A 2 g camera hangs between two metal cage sides and is tilted by hand. This piece sits in the left side, carries the camera's screw and keeps the angle by friction.

- Datum: the tilt axis, y rearward, z up, in mm.
- Cage opening, corners (y, z, radius): (−1.2, 9.7, 1.1), (−4.7, 7.9, 1.1), (−4.8, 5.7, 3), (−10, −1.2, 3), (−12.4, −1.6, 1.1), (−13.8, −3.8, 4), (−13.8, −9, 5.5), (−9.4, −12.5, 2.5), (−2.5, −6.7, 5), (5.7, −5.6, 4), (6.6, 4.2, 6).
- The cage is 1.5 thick behind the opening and 3.3 at its front rim. Its inner face is 0.7 from the camera's side.
- The screw is M2 × 5 with a button head and needs nearly 2 of thread in the camera.
- The camera's flat back lies 3.0 behind the axis when level. Travel must end at level and at 40 degrees up.
- Flight load: 0.2 N.
- 200 a year.

Friction and a press fit both call for a soft material, so the insert is moulded in TPU. The mould parts at the flange's shoulder.

The plug follows the opening with 0.1 mm of squeeze all round and is 2.5 mm deep. Inside, a 0.7 mm flange laps the opening by 0.8 mm. It fills the gap to the camera, so the tightened screw presses the flange on the camera's side, and the insert can't leave the cage either way. Plug and flange take up 3.2 mm of the 5 mm screw, and with a little squeeze about 1.9 mm is left for the camera's thread.

A heel 1.5 mm high stands on the flange behind the camera. Its front is a shallow roof with two faces 40 degrees apart. The camera's back lands flat on one face at level and on the other at 40 degrees. Being soft, they are gentle stops.

The part in CadQuery (millimetres):

```python
"""Insert left. Here x is the brief's y (rearward) and y is its z (up), with the tilt axis at (-34.2, 17.4); z runs outward from the cage's inner face."""

import math
import cadquery as cq

M2_CLEAR = 2.1
SQUEEZE = 0.1
CAGE_X = 7.7
CAGE_WINDOW = [(-35.4, 27.1, 1.1), (-38.9, 25.3, 1.1), (-39.0, 23.1, 3), (-44.2, 16.2, 3), (-46.6, 15.8, 1.1), (-48.0, 13.6, 4), (-48.0, 8.4, 5.5), (-43.6, 4.9, 2.5),
               (-36.7, 10.7, 5), (-28.5, 11.8, 4), (-27.6, 21.6, 6)]
CAMERA_W = 14.0
PIVOT_Y = -34.2
PIVOT_Z = 17.4
TILT_MOST = 40
FLANGE_T, FLANGE_LAP, PLUG_T = CAGE_X - CAMERA_W / 2, 0.8, 2.5  # the flanges leave the camera its full width
HEEL_W, HEEL_L, HEEL_H = 7.0, 2.4, 1.5  # the back of the camera meets a heel on each flange at the ends of its tilt
CAMERA_BACK = 2.0
CAMERA_BOARD_T = 1.0


def chain(corners):
    """Lines from corner to corner, with each corner rounded to its radius."""
    points = [cq.Vector(x, y) for x, y, _ in corners]
    outline = cq.Workplane("XY")
    for k, (p, (_, _, r)) in enumerate(zip(points, corners)):
        a, b = (points[k - 1] - p).normalized(), (points[(k + 1) % len(points)] - p).normalized()
        half = a.getAngle(b) / 2
        first = p + a * (r / math.tan(half))
        middle = p + (a + b).normalized() * (r / math.sin(half) - r)
        last = p + b * (r / math.tan(half))
        outline = outline.lineTo(first.x, first.y) if k else outline.moveTo(first.x, first.y)
        outline = outline.threePointArc((middle.x, middle.y), (last.x, last.y))
    return outline.close()


flank = HEEL_W / 2 * math.tan(math.radians(TILT_MOST / 2))
heel = (
    cq.Workplane("XY", origin=(PIVOT_Y, PIVOT_Z, -FLANGE_T))
    .transformed(rotate=(0, 0, -TILT_MOST / 2))
    .center((CAMERA_BACK + CAMERA_BOARD_T) / math.cos(math.radians(TILT_MOST / 2)), 0)
    .polyline([(0, 0), (flank, -HEEL_W / 2), (HEEL_L, -HEEL_W / 2), (HEEL_L, HEEL_W / 2), (flank, HEEL_W / 2)])
    .close()
    .extrude(-HEEL_H)
)

flange = chain(CAGE_WINDOW).offset2D(FLANGE_LAP).extrude(-FLANGE_T)
plug = chain(CAGE_WINDOW).offset2D(SQUEEZE).extrude(PLUG_T)  # the plug is squeezed into the cage's window
pivot_hole = cq.Workplane("XY", origin=(PIVOT_Y, PIVOT_Z, -FLANGE_T)).circle(M2_CLEAR / 2).extrude(FLANGE_T + PLUG_T)

result = (
    flange.union(plug)
    .faces("<Z or >Z")
    .edges()
    .fillet(0.4)
    .union(heel)
    .cut(pivot_hole)
)
```
